Design the shelf that carries three circuit boards above a serving robot's battery. It must stay in place when the battery drops out below.

Datum: top of the floor plate, midway between the drive wheels; y runs rearward.
- Plate: M4 threads at x ±108, y −50 and 115.
- Battery: 180 wide, 240 long, centred at y −3, top at 90.5 mm. Two 6 mm foam pads above it are to be squeezed to 4.5 mm.
- Battery tray: 186.4 mm wide, rising to 30 mm.
- Boards: 160 mm wide; lengths 64, 98 and 74, centred at y −78, 11 and 103; undersides at 102 mm. M3 holes at x 0 and ±75, 5 mm in from the front and rear edges.
- Motor cables need a hold at each side near y 45.

The middle board's transistors and brake resistors must be cooled through soft pads; one emergency stop releases 49 J. 3,000 a year.

Battery and pads put the underside at 90.5 + 4.5 = 95 mm. The shelf has to carry heat as well as boards, so I choose 2 mm 5052 aluminium, laser-cut and folded. The top weighs about 0.28 kg and takes up some 250 J per kelvin, so one stop warms it by 0.2 K.

Four legs, each 40 mm wide, fold down from the top and end in outward feet on the plate's threads. Their inner faces are 190 mm apart, which leaves 1.8 mm beside the battery tray. The feet's holes are 5.2 mm, so the M4 screws find their threads despite bending errors.

Eighteen 4.2 mm holes take clinched M3 standoffs, which hold the boards 5 mm above the sheet; the cooling pads fill that gap. Between the legs the top widens to 224 mm. A slot near each edge there lets a cable tie loop round the rim.

The model, in CadQuery:

```python
"""Battery lid. It stands on the plate, and stays in with its boards when the battery is changed.
Here z counts from the ground under the wheels: the plate's top, the brief's datum, is at z = 41."""

import math
import cadquery as cq

SIDES = (1, -1)
CLINCH = {3: (4.2, 6.3, 1.5), 4: (5.4, 7.9, 2), 5: (6.4, 8.7, 2), 6: (8.7, 11, 4)}  # self-clinching nuts: shank, body, height
PLATE_Z = 38
PLATE_T = 3
PLATE_TOP = PLATE_Z + PLATE_T
LID_Z, LID_T, LID_X, LID_Y, LID_LEG = 136, 2, 112, (-117, 143), (96, 40)  # leg: place, width
LID_TIES = [(s * (LID_X - 4), 45) for s in SIDES]
LID_SCREWS = [(s * 108, y) for s in SIDES for y in (-50, 115)]
BOARD_W = 160
BOARD_EDGE = 5
BOARDS = {"Controller board": (-78, 64), "Driver board": (11, 98), "Power board": (103, 74)}  # place along y, length


def board_holes(name):
    return [(x, s * (BOARDS[name][1] / 2 - BOARD_EDGE)) for x in (BOARD_EDGE - BOARD_W / 2, 0, BOARD_W / 2 - BOARD_EDGE) for s in SIDES]


def board_screws():
    return [(x, y + BOARDS[name][0]) for name in BOARDS for x, y in board_holes(name)]


def panel(x, y0, y1):
    """A flat sheet with round corners, from -x to x and from y0 to y1."""
    return (
        cq.Workplane("XY", origin=(0, (y0 + y1) / 2, LID_Z))
        .box(2 * x, y1 - y0, LID_T, centered=(True, True, False))
        .edges("|Z")
        .fillet(6)
    )


(leg, width), top = LID_LEG, LID_Z + LID_T
(toe, front), (_, rear) = LID_SCREWS[:2]

# Strap with a leg and a foot on each side, bent with an inner radius of LID_T
inner, outer = leg - LID_T / 2, leg + LID_T / 2
upper_x, upper_z = leg - 1.5 * LID_T, LID_Z - LID_T  # centres of the bends
lower_x, lower_z = leg + 1.5 * LID_T, PLATE_TOP + 2 * LID_T
strap = (
    cq.Workplane("XZ")
    .moveTo(0, top)
    .lineTo(upper_x, top)
    .tangentArcPoint((outer, upper_z), relative=False)
    .lineTo(outer, lower_z)
    .tangentArcPoint((lower_x, PLATE_TOP + LID_T), relative=False)
    .lineTo(toe + 8, PLATE_TOP + LID_T)
    .lineTo(toe + 8, PLATE_TOP)
    .lineTo(lower_x, PLATE_TOP)
    .tangentArcPoint((inner, lower_z), relative=False)
    .lineTo(inner, upper_z)
    .tangentArcPoint((upper_x, LID_Z), relative=False)
    .lineTo(0, LID_Z)
    .close()
    .extrude(width / 2, both=True)
    .mirror("YZ", union=True)
)

lid = (
    panel(upper_x, *LID_Y)
    .union(panel(LID_X, front + width / 2 + 6, rear - width / 2 - 6))
    .union(strap.translate((0, front, 0)))
    .union(strap.translate((0, rear, 0)))
)

lid = (
    lid.copyWorkplane(cq.Workplane("XY", origin=(0, 0, top)))
    .pushPoints([(x - math.copysign(6, x), y) for x, y in LID_TIES])
    .slot2D(10, 4, 90)
    .cutBlind(-LID_T)
)
lid = (
    lid.copyWorkplane(cq.Workplane("XY", origin=(0, 0, PLATE_TOP + LID_T)))
    .pushPoints(LID_SCREWS)
    .hole(5.2, LID_T)
)
lid = (
    lid.copyWorkplane(cq.Workplane("XY", origin=(0, 0, top)))
    .pushPoints(board_screws())
    .hole(CLINCH[3][0], LID_T)
)

result = lid
```
